This part is the foot and spine of a translucent hand-held light sculpture. One is needed a year. Datum: middle of the foot at table level, Y to the rear, Z up.

- A ring of 77.5 mm bore, with the wings, about 80 g in all, comes to rest on it at Z 104.
- A 0.8 mm strut plate at Z 108 bears on its inner faces at Y -27.9 and +28.7, with tenons 30.4 mm (front) and 24.4 mm (rear) wide.
- It holds down a circuit block 55 x 82.5 mm, centred at Y -9, top at Z 16.1, with a flat cell below.
- On the left, a board tongue 11.5 x 1.6 mm at Y -23.2, Z 18.6, needs support, with a USB-C socket on top.
- A light strip 12.5 x 4 mm climbs front and rear.
- A keyed M6 toggle switch faces forward at Z 44.
- A belt 80 mm long passes under the foot.
- Waving: 2 g, indoors.

Everything hangs on this part, yet the circuit must stay reachable, so I make an open frame from one laser-cut blank of 0.8 mm frosted PET, about 600 mm long, bent over warm forms. Eleven 4 mm dashes along each fold leave 32 mm of the 76 mm width, so it folds on a true line.

The panels taper from 76 to 45 mm at Z 104. There their corners lie on the ring's bore, so it can slide no lower. At the top a 37 mm round tab, bowed through a 34 mm slit, closes the frame.

The floor's sides fold up into a trough, and four barbs press on the circuit block with 0.15 mm of interference. A taller wall on the left has a slot for the board's tongue and a window for its socket. Five straps, each cut free at one end and bent to a clip, hold the strip. The floor is waisted over 80.6 mm, which traps the belt. The panels stay springy between floor and strut.

The model, in FreeCAD:

```python
"""Column. The origin is the middle of the floor's sheet, 0.9 mm above the table, with X to the rear, Y to the left and Z up."""

import math
import FreeCAD as App
import Part
from FreeCAD import Vector

SHEET = 0.5  # thickness of the belt that lies under the floor, and of the ring
HALF = SHEET / 2
SLIT = 0.8
CORNER_R = 1  # on the stiffer corners that a hand meets
COLUMN_T = 0.8  # a heavier sheet, since it carries the head
COLUMN_HALF = COLUMN_T / 2
FLOOR = 51  # middle of the floor to each fold
FOLD_R = 2
FRONT_ROWS = [(FLOOR, 74, FOLD_R), (12, 22, 60), (15, 26, 60), (44, -15.5, 60), (85, 29.5, 25)]
REAR_ROWS = [(FLOOR, 88, FOLD_R), (14, 10, 120), (14, 15, 75), (50, -20, 80)]
FOOT_W, TOP_W = 76, 37  # between them the collar stands on the panels' tapered edges
NECK_AT = 250  # along the blank, where the panels stop narrowing
FLAP_W, FLAP_L, FLAP_END = 50, 20, 7
TAB_RISE, TAB_NECK, TAB_SLIT = 21, 13, 34
TAB_GAP = 2.2
DASH_L, DASH_PITCH, DASHES = 4, 6.5, 11  # perforation of each fold
SWITCH_AT, SWITCH_HOLE, SWITCH_SLIT = 96.5, 6.2, 17
KEY_W, KEY_DEEP = 0.8, 0.4  # fits the keyway of the M6 bush
BRIDGE_W = 10
CLIP_ANGLE, LIP_ANGLE, CLIP_R, CLIP_PLAY = 55, 45, 1.2, 0.2  # its ramp and its lip, and the strip's room between them
CLIP_REACH = 9.5  # from the strip's middle to the cut, in a clip without a lip
BRIDGE_GRIP = 0.15
LOW_BRIDGE, UPPER_BRIDGE = 96, 215  # along the blank; each panel has an upper one inside the head
FRONT_SPAN, REAR_SPAN, SHORT_SPAN = 32, 26, 24  # lengths of their slits
BULKHEAD_Z = 108
TENON_SLIT = 1.6
COLLAR_R = 39
COLLAR_Z = 104
BREAD_W = 55
BREAD_H = 8.5
BREAD_Y = -9
BACKING = 0.8
CELL_T = 4
SWELL = 0.7  # free height over the cell
CELL_Z = SHEET + COLUMN_T
COVER_Z = CELL_Z + CELL_T + SWELL
BREAD_Z = COVER_Z + COLUMN_T + BACKING
BREAD_TOP = BREAD_Z + BREAD_H
TROUGH_R, TROUGH_PLAY, TROUGH_L, RELIEF = 1.2, 0.2, 76, 1
TROUGH_SIDE = BREAD_W / 2 + TROUGH_PLAY + COLUMN_HALF
CATCH_ANGLE, CATCH_LIP, CATCH_GRIP = 150, 1.5, 0.15  # four barbs that press on the breadboard's top
COVER_PLAY = 0.3
HOLD_RIM, HOLD_PLAY = 3.5, 0.1  # a wall of the trough has a slot that holds the sensor board down
SLEEVE_L = 80
WINDOW_L = 42
TUBE_W = 12.5
TUBE_T = 4
STRIP_R = 20  # the least radius that the strip bears
RUN_Z, RISER_Y = 31.5, -48
RUN_OFFSET, RUN_SKEW = 13.8, 3.5
GRID = 2.54
ROWS = 30
PCB = 1.6
PCB_Z = BREAD_TOP + GRID
SENSOR_L = 30
SIDE_TONGUE = (3, 11.5)
SENSOR_ROW = 6
SENSOR_HEADER_Y = -0.65
USB_W = 8.94
USB_H = 3.2
USB_Y = 9.3
BUSH_D = 6
FAR = 600
Y_AXIS, Z_AXIS = Vector(0, 1, 0), Vector(0, 0, 1)


def moved(x=0, y=0, z=0):
    return App.Placement(Vector(x, y, z), App.Rotation())


def turned(axis, angle):
    return App.Placement(Vector(0, 0, 0), App.Rotation(axis, angle))


class Bend:
    """A rolled bend. start lies on the line where it begins, with x across it."""

    def __init__(self, start, angle, radius):
        self.start, self.angle, self.radius = start, angle, radius
        self.width = math.radians(abs(angle)) * radius

    def roll(self, part=1.0):
        axis = self.start * moved(z=math.copysign(self.radius, self.angle))
        return axis * turned(Y_AXIS, -self.angle * part) * moved(-self.width * part) * axis.inverse()


def bends(rows, side=1, start=App.Placement()):
    """The bends of rows, one after the other toward +x or -x of the blank."""
    chain, start = [], start * turned(Z_AXIS, 90 - 90 * side)
    for run, angle, radius in rows:
        chain.append(Bend(start * moved(run), angle, radius))
        start = start * moved(run + chain[-1].width)
    return chain


def folded(chain, x, y=0, z=0):
    """Where a spot of the blank lies once the sheet is formed."""
    spot, place = moved(x, y, z), App.Placement()
    for bend in chain:
        place = place * bend.roll(min(max((bend.start.inverse() * spot).Base.x / bend.width, 0), 1))
    return place * spot


def polygon(points):
    corners = [Vector(x, y, 0) for x, y in points]
    return Part.Face(Part.makePolygon(corners + corners[:1]))


def patch(x0, x1, y0=-FAR, y1=FAR):
    return polygon([(x0, y0), (x1, y0), (x1, y1), (x0, y1)])


def placed(shape, place):
    return shape.transformed(place.toMatrix())


def within(faces, window):
    return [part for face in faces for part in face.common(window).Faces]


def rolled(face, angle, radius, z0, z1):
    """A face that lies across a bend, rolled on the bend's cylinder."""
    r, box = math.copysign(radius, angle), face.BoundBox

    def lay(p, z):
        return Vector((r - z) * math.sin(p.x / r), p.y, r - (r - z) * math.cos(p.x / r))

    def curve(points):
        spline = Part.BSplineCurve()
        spline.interpolate(points)
        return spline.toShape()

    def knife(edge):
        points = edge.discretize(Number=9)
        low, high = [[lay(p, z) for p in points] for z in (z0 - HALF, z1 + HALF)]
        if abs(points[0].x - points[-1].x) < 1e-5:
            return Part.Face(Part.makePolygon([low[0], low[-1], high[-1], high[0], low[0]]))
        if abs(points[0].y - points[-1].y) < 1e-5:
            return Part.Face(Part.Wire([
                Part.Arc(low[0], low[4], low[-1]).toShape(),
                Part.makeLine(low[-1], high[-1]),
                Part.Arc(high[-1], high[4], high[0]).toShape(),
                Part.makeLine(high[0], low[0]),
            ]))
        return Part.makeRuledSurface(curve(low), curve(high))

    corners = [(box.YMin - 1, z0), (box.YMax + 1, z0), (box.YMax + 1, z1), (box.YMin - 1, z1), (box.YMin - 1, z0)]
    section = Part.Face(Part.makePolygon([lay(Vector(-0.5, y, 0), z) for y, z in corners]))
    body = section.revolve(Vector(0, 0, r), Vector(0, -math.copysign(1, r), 0), abs(angle) + math.degrees(1 / radius))
    points, triangles = face.tessellate(0.1)
    a, b, c = max(
        ([points[k] for k in triangle] for triangle in triangles),
        key=lambda t: (t[1] - t[0]).cross(t[2] - t[0]).Length,
    )
    inside = lay((a + b + c) * (1 / 3), (z0 + z1) / 2)
    pieces = body.generalFuse([knife(edge) for edge in face.Edges])[0]
    return next(part for part in pieces.Solids if part.isInside(inside, 1e-6, False))


def formed(faces, chain, z0=-HALF, z1=HALF):
    """The solids that faces of a blank become under a chain of bends."""
    def flat(parts):
        return [placed(part.extrude(Vector(0, 0, z1 - z0)), place * moved(z=z0)) for part in parts]

    solids, place = [], App.Placement()
    for bend in chain:
        solids += flat(within(faces, placed(patch(-FAR, 0), bend.start)))
        for zone in within(faces, placed(patch(0, bend.width), bend.start)):
            body = rolled(placed(zone, bend.start.inverse()), bend.angle, bend.radius, z0, z1)
            solids.append(placed(body, place * bend.start))
        faces = within(faces, placed(patch(bend.width, FAR), bend.start))
        place = place * bend.roll()
    return solids + flat(faces)


def sheet_piece(parts, z0=-HALF, z1=HALF):
    """One solid from the formed parts, sewn without the faces at which they meet."""
    faces = [face for blank, chain in parts for solid in formed(blank, chain, z0, z1) for face in solid.Faces]
    centres = [face.CenterOfMass for face in faces]
    skin = [face for face, c in zip(faces, centres) if sum((c - other).Length < 1e-4 for other in centres) == 1]
    sewn = Part.makeCompound(skin)
    sewn.sewShape()
    return Part.Solid(sewn.Shells[0]).removeSplitter()


def tangent(chain, x, lift=0, way=1):
    """The line of a flat stretch, seen from the side, as a point and a direction."""
    spot = folded(chain, x, 0, lift)
    return spot.Base, spot.Rotation.multVec(Vector(way, 0, 0))


def meet(a, b):
    """How far along line a it crosses line b."""
    return (b[0] - a[0]).cross(b[1]).y / a[1].cross(b[1]).y


def solve(error, low, high):
    for _ in range(30):
        middle = (low + high) / 2
        low, high = (middle, high) if error(middle) * error(low) > 0 else (low, middle)
    return middle


def end_of(rows):
    return sum(run + math.radians(abs(angle)) * radius for run, angle, radius in rows)


def panel_at(side, z, face=-COLUMN_HALF):
    """How far along the blank a face of a panel reaches a height."""
    return solve(lambda x: COLUMN_Z + folded(PANELS[side], side * x, 0, face).Base.z - z, FLOOR, NECK_AT)


COLUMN_Z = SHEET + COLUMN_HALF
PANELS = {-1: bends(FRONT_ROWS, -1), 1: bends(REAR_ROWS)}
FRONT_END, REAR_END = end_of(FRONT_ROWS), end_of(REAR_ROWS)
FLAP_LINE, TAB_LINE = tangent(PANELS[-1], -FRONT_END, way=-1), tangent(PANELS[1], REAR_END)
FLAP_AT, TAB_AT = FRONT_END + meet(FLAP_LINE, TAB_LINE), REAR_END + meet(TAB_LINE, FLAP_LINE)
FRONT_BRIDGE, REAR_BRIDGE = [panel_at(side, BULKHEAD_Z, 0) - BRIDGE_W / 2 for side in PANELS]
SEAT_BRIDGES = {-FRONT_BRIDGE: FRONT_SPAN, REAR_BRIDGE: REAR_SPAN}
BRIDGES = {**SEAT_BRIDGES, **dict.fromkeys((-UPPER_BRIDGE, LOW_BRIDGE, UPPER_BRIDGE), SHORT_SPAN)}


def following(here, lines):
    """The rows that lead a strip from line to line."""
    rows = []
    for line, radius in lines:
        turn = math.atan2(here[1].cross(line[1]).y, here[1].dot(line[1]))
        corner, setback = meet(here, line), radius * math.tan(abs(turn) / 2)
        rows.append((corner - setback, math.degrees(turn), radius))
        here = (here[0] + here[1] * corner + line[1] * setback, line[1])
    return rows


ON_PANEL = COLUMN_HALF + TUBE_T / 2 - BRIDGE_GRIP
LEVEL = RUN_Z - COLUMN_Z
# the strip runs level to the front, then up the front panel
FRONT = bends(following((Vector(0, 0, LEVEL), Vector(-1, 0, 0)), [
    ((Vector(RISER_Y, 0, 0), Vector(0, 0, 1)), STRIP_R),
    (tangent(PANELS[-1], -FRONT_BRIDGE, ON_PANEL, -1), 2 * STRIP_R),
    (tangent(PANELS[-1], -NECK_AT, ON_PANEL, -1), FRONT_ROWS[3][2] + ON_PANEL),
]), -1)


def row_y(row):
    return (row - (ROWS + 1) / 2) * GRID


SENSOR_Y = BREAD_Y + row_y(SENSOR_ROW) - SENSOR_HEADER_Y
SIDE_HOLD = SENSOR_Y + (SENSOR_L - SIDE_TONGUE[1]) / 2  # the middle of the board's tongue
SOCKET_WALL_L = SIDE_TONGUE[1] + 2 * HOLD_RIM


def collar_reach(side, x, radius, face=0):
    """Half the width at which a panel reaches a radius about the column's axis."""
    return math.sqrt(radius**2 - folded(PANELS[side], side * x, 0, face).Base.x ** 2)


def panel_edge(side):
    """One straight taper from the foot, on which the collar stands, then the neck."""
    seat = panel_at(side, COLLAR_Z)
    return [(FLOOR, FOOT_W / 2), (seat, collar_reach(side, seat, COLLAR_R - HALF, -COLUMN_HALF)), (NECK_AT, TOP_W / 2)]


def trough_rows():
    """A side of the trough rises from the floor, and its barbs turn in and down on the breadboard."""
    turn = math.radians(CATCH_ANGLE)
    tip = (TROUGH_R - COLUMN_HALF) * math.sin(turn) + CATCH_LIP * math.cos(turn)
    return [(0, 90, TROUGH_R), (BREAD_TOP - CATCH_GRIP - tip - COLUMN_Z - TROUGH_R, CATCH_ANGLE, TROUGH_R)]


def flange(height):
    """The length of blank that a square bend turns into a flange of that height."""
    return height + TROUGH_R * (math.pi / 2 - 1)


def up_trough(z):
    """How far out from the blank's middle line a side of the trough reaches a height."""
    return TROUGH_SIDE - TROUGH_R + flange(z - COLUMN_Z)


def trough_edge(socket):
    """The floor's edge: a waist for the sleeve, and in it a side of the trough with a barb at each end."""
    root, waist = TROUGH_SIDE - TROUGH_R, SLEEVE_L / 2 + COVER_PLAY
    low, high = up_trough(COVER_Z), root + end_of(trough_rows()) + CATCH_LIP
    # a third number is the radius of the corner
    half = [(TROUGH_L / 2, high), (TROUGH_L / 2, root - RELIEF, RELIEF), (waist, root - RELIEF, RELIEF), (waist, FOOT_W / 2)]
    if socket:  # the wall round the charging socket, parted from the barb beside it
        x0, x1 = SIDE_HOLD - SOCKET_WALL_L / 2, SIDE_HOLD + SOCKET_WALL_L / 2
        top = up_trough(PCB_Z + PCB + USB_H + HOLD_RIM)
        middle = [(x0 - SLIT, high), (x0 - SLIT, low), (x0, low), (x0, top, CORNER_R), (x1, top, CORNER_R), (x1, low)]
    else:
        middle = [(BREAD_Y - WINDOW_L / 2, high), (BREAD_Y - WINDOW_L / 2, low)]
    middle += [(BREAD_Y + WINDOW_L / 2, low), (BREAD_Y + WINDOW_L / 2, high)]
    return [*[(BREAD_Y - x, y, *r) for x, y, *r in reversed(half)], *middle, *[(BREAD_Y + x, y, *r) for x, y, *r in half]]


def rounded(points):
    """The edges of an open path. Its square corners may have a radius."""
    edges, here = [], Vector(points[0][0], points[0][1], 0)
    for before, (x, y, *radius), after in zip(points, points[1:], points[2:]):
        corner = Vector(x, y, 0)
        if radius:
            r = radius[0]
            back = (Vector(before[0], before[1], 0) - corner).normalize()
            ahead = (Vector(after[0], after[1], 0) - corner).normalize()
            start, end = corner + back * r, corner + ahead * r
            middle = corner + (back + ahead) * (r * (1 - math.sqrt(0.5)))
            edges += [Part.makeLine(here, start), Part.Arc(start, middle, end).toShape()]
            here = end
        else:
            edges.append(Part.makeLine(here, corner))
            here = corner
    return edges + [Part.makeLine(here, Vector(points[-1][0], points[-1][1], 0))]


def rectangle(x, y, length, width):
    return patch(x - length / 2, x + length / 2, y - width / 2, y + width / 2)


def slot(x, y, span, width):
    """A slot along y with round ends."""
    r, h = width / 2, (span - width) / 2
    return Part.Face(Part.Wire([
        Part.makeLine(Vector(x + r, y - h, 0), Vector(x + r, y + h, 0)),
        Part.Arc(Vector(x + r, y + h, 0), Vector(x, y + h + r, 0), Vector(x - r, y + h, 0)).toShape(),
        Part.makeLine(Vector(x - r, y + h, 0), Vector(x - r, y - h, 0)),
        Part.Arc(Vector(x - r, y - h, 0), Vector(x, y - h - r, 0), Vector(x + r, y - h, 0)).toShape(),
    ]))


def column_blank():
    flap_end, tab_centre = FLAP_AT + FLAP_END, TAB_AT + TAB_RISE - TOP_W / 2
    front = [
        *panel_edge(-1),
        (flap_end - FLAP_L, TOP_W / 2),
        (flap_end - FLAP_L, FLAP_W / 2, CORNER_R),
        (flap_end, FLAP_W / 2, CORNER_R),
    ]
    left, right = [
        [*[(-x, y, *r) for x, y, *r in reversed(front)], *trough_edge(socket), *panel_edge(1), (tab_centre, TOP_W / 2)]
        for socket in (True, False)
    ]
    outline = rounded([*[(x, -y, *r) for x, y, *r in reversed(right)], *left])
    outline.append(Part.Arc(
        Vector(tab_centre, TOP_W / 2, 0), Vector(tab_centre + TOP_W / 2, 0, 0), Vector(tab_centre, -TOP_W / 2, 0)
    ).toShape())
    blank = Part.Face(Part.Wire(outline))

    # notches behind the round tab
    cuts = [rectangle(TAB_AT, y, TAB_GAP, TOP_W - TAB_NECK) for y in (TOP_W / 2, -TOP_W / 2)]
    cuts.append(rectangle(-FLAP_AT, 0, TAB_GAP, TAB_SLIT))
    hole = Part.Face(Part.Wire([Part.makeCircle(SWITCH_HOLE / 2, Vector(-SWITCH_AT, 0, 0))]))
    key = BUSH_D / 2 - KEY_DEEP - SWITCH_AT
    cuts.append(hole.cut(patch(key, key + 1, -KEY_W / 2, KEY_W / 2)))
    cuts.append(rectangle(-SWITCH_AT, 0, SLIT, SWITCH_SLIT))  # star cut
    cuts.append(patch(-SWITCH_AT - SWITCH_HOLE, -SWITCH_AT, -SLIT / 2, SLIT / 2))
    for x in (-FLOOR - 1.2, FLOOR + 1.2):
        cuts += [rectangle(x, (k - (DASHES - 1) / 2) * DASH_PITCH, SLIT, DASH_L) for k in range(DASHES)]
    for x, span in BRIDGES.items():
        up = math.copysign(BRIDGE_W / 2, x)
        for at, width in ((x - up, SLIT), (x + up, TENON_SLIT if x in SEAT_BRIDGES else SLIT)):
            cuts.append(slot(at, 0 if x in SEAT_BRIDGES else strip_across(x), span, width))
        cuts.append(rectangle(x, clip_end(x), BRIDGE_W, SLIT))
    tongue, socket = SIDE_TONGUE[1] / 2 + TROUGH_PLAY, USB_W / 2 + TROUGH_PLAY
    low = up_trough(PCB_Z - HOLD_PLAY)
    cuts.append(patch(SIDE_HOLD - tongue, SIDE_HOLD + tongue, low, low + PCB + 2 * HOLD_PLAY))
    low = up_trough(PCB_Z + PCB)
    cuts.append(patch(SENSOR_Y + USB_Y - socket, SENSOR_Y + USB_Y + socket, low, low + USB_H + HOLD_PLAY))
    for cut in cuts:
        blank = blank.cut(cut)
    return blank


def strip_across(bridge):
    """How far from the middle of a bridge the strip passes."""
    if bridge > 0:
        return 0
    to_bridge = folded(PANELS[-1], bridge).inverse() * moved(z=LEVEL)
    line = moved(y=RUN_OFFSET) * turned(Z_AXIS, RUN_SKEW)

    def on_blank(x):
        spot = (line * moved(x)).Base
        return (to_bridge * folded(FRONT, spot.x, spot.y)).Base
    return on_blank(solve(lambda x: on_blank(x).x, -NECK_AT, RISER_Y)).y


def clip_end(x):
    """Where a bridge is cut across. A stub that is left carries a tenon of the bulkhead."""
    far = (BRIDGES[x] - SLIT) / 2
    return min(strip_across(x) + CLIP_REACH, far) if x in SEAT_BRIDGES else strip_across(x) + far


def clip(x):
    """A bridge's window in the blank and its bends: up a ramp, over the strip's back and, where no notch of the bulkhead keeps the strip, down to a lip."""
    turn = math.radians(CLIP_ANGLE)
    ramp = (2 * ON_PANEL - 2 * CLIP_R * (1 - math.cos(turn))) / math.sin(turn)
    root = strip_across(x) - (TUBE_W + CLIP_PLAY) / 2 - 2 * CLIP_R * math.sin(turn) - ramp * math.cos(turn)
    rows = [(0, CLIP_ANGLE, CLIP_R), (ramp, -CLIP_ANGLE, CLIP_R)]
    if x not in SEAT_BRIDGES:
        rows.append((TUBE_W + CLIP_PLAY, -LIP_ANGLE, CLIP_R))
    below = [bend for bend in PANELS[1 if x > 0 else -1] if abs(bend.start.Base.x) < abs(x)]
    window = patch(x - BRIDGE_W / 2, x + BRIDGE_W / 2, root, clip_end(x))
    return window, below + bends(rows, start=moved(x, root) * turned(Z_AXIS, 90))


def column_regions():
    """The blank parted into its panels and the fingers that bend on their own, each with its chain."""
    root = TROUGH_SIDE - TROUGH_R
    left, right = [moved(BREAD_Y, way * root) * turned(Z_AXIS, 90 * way) for way in (1, -1)]
    side, barb = bends(trough_rows(), start=left)
    high = barb.start.Base.y
    # the socket's wall stands between the barbs
    x0, x1, x2, x3 = [
        BREAD_Y - SLEEVE_L / 2,
        SIDE_HOLD - (SOCKET_WALL_L + SLIT) / 2,
        SIDE_HOLD + (SOCKET_WALL_L + SLIT) / 2,
        BREAD_Y + SLEEVE_L / 2,
    ]
    wall = polygon([(x0, root), (x3, root), (x3, high), (x2, high), (x2, FAR), (x1, FAR), (x1, high), (x0, high)])
    fingers = [
        (wall, [side]),
        (patch(x0, x1, high, FAR), [side, barb]),
        (patch(x2, x3, high, FAR), [side, barb]),
        (placed(patch(0, FAR, -SLEEVE_L / 2, SLEEVE_L / 2), right), bends(trough_rows(), start=right)),
        *map(clip, BRIDGES),
    ]
    blank = column_blank()
    rest = blank
    for window, _ in fingers:
        rest = rest.cut(window)
    panels = [(within(rest.Faces, patch(-FLOOR, side * FAR)), chain) for side, chain in PANELS.items()]
    return panels + [(within(blank.Faces, window), chain) for window, chain in fingers]


result = sheet_piece(column_regions(), -COLUMN_HALF, COLUMN_HALF)
Part.show(result)
```
